Two identical pins hold the ends of a small extension spring in a gauge, one on the fixed frame and one on a moving carrier, so we need 100,000 a year.

Each goes into a 2.0 mm hole in cast aluminium. The shallower of the two holes is 5 mm deep. Measure from the face round the hole: the spring's centreline runs 1.7 mm above it, and the spring is 3.2 mm in diameter with hooks of 0.25 mm wire. It pulls up to 1.25 N, straight across the pin, and is stretched and released at every measurement. The hooks are slipped on from the side and must not ride off. A cover lies 6.5 mm above the face. Some coolant mist may get in.

The load is tiny: 1.25 N at 1.7 mm bends a 2 mm pin with under 3 MPa. What matters is that the hook stays on and the pin stays in.

A head 3.2 mm across and 0.8 mm thick keeps the hook from riding off. Its underside stands 3.4 mm above the face, which leaves the 3.2 mm spring 0.1 mm on either side. The whole pin rises 4.2 mm, well below the cover.

The shank is 7 mm long, so 3.6 mm is pressed in, short of the 5 mm hole's end. It is 2.02 mm over a straight knurl, and a 0.3 mm chamfer starts it.

At 100,000 a year, cold heading from 2 mm wire is the natural process: one blow forms the head, and the knurl is rolled. Stainless steel 304 heads well and needs no plating against the mist.

The model, in FreeCAD:

```python
"""Anchor pin. From under its head at z = 0"""

import FreeCAD as App
import Part
from FreeCAD import Vector

PIN_PRESS = 0.02
PIN_D = 2
ANCHOR_L = 7
ANCHOR_HEAD_D = 3.2
ANCHOR_HEAD_T = 0.8

pin = Part.makeCylinder((PIN_D + PIN_PRESS) / 2, ANCHOR_L, Vector(0, 0, -ANCHOR_L))
pin = pin.makeChamfer(
    0.3, [e for e in pin.Edges if e.BoundBox.ZMax < -ANCHOR_L + 0.01]
)
head = Part.makeCylinder(ANCHOR_HEAD_D / 2, ANCHOR_HEAD_T)
head = head.makeFillet(
    0.3, [e for e in head.Edges if e.BoundBox.ZMin > ANCHOR_HEAD_T - 0.01]
)

result = pin.fuse(head).removeSplitter()
Part.show(result)
```
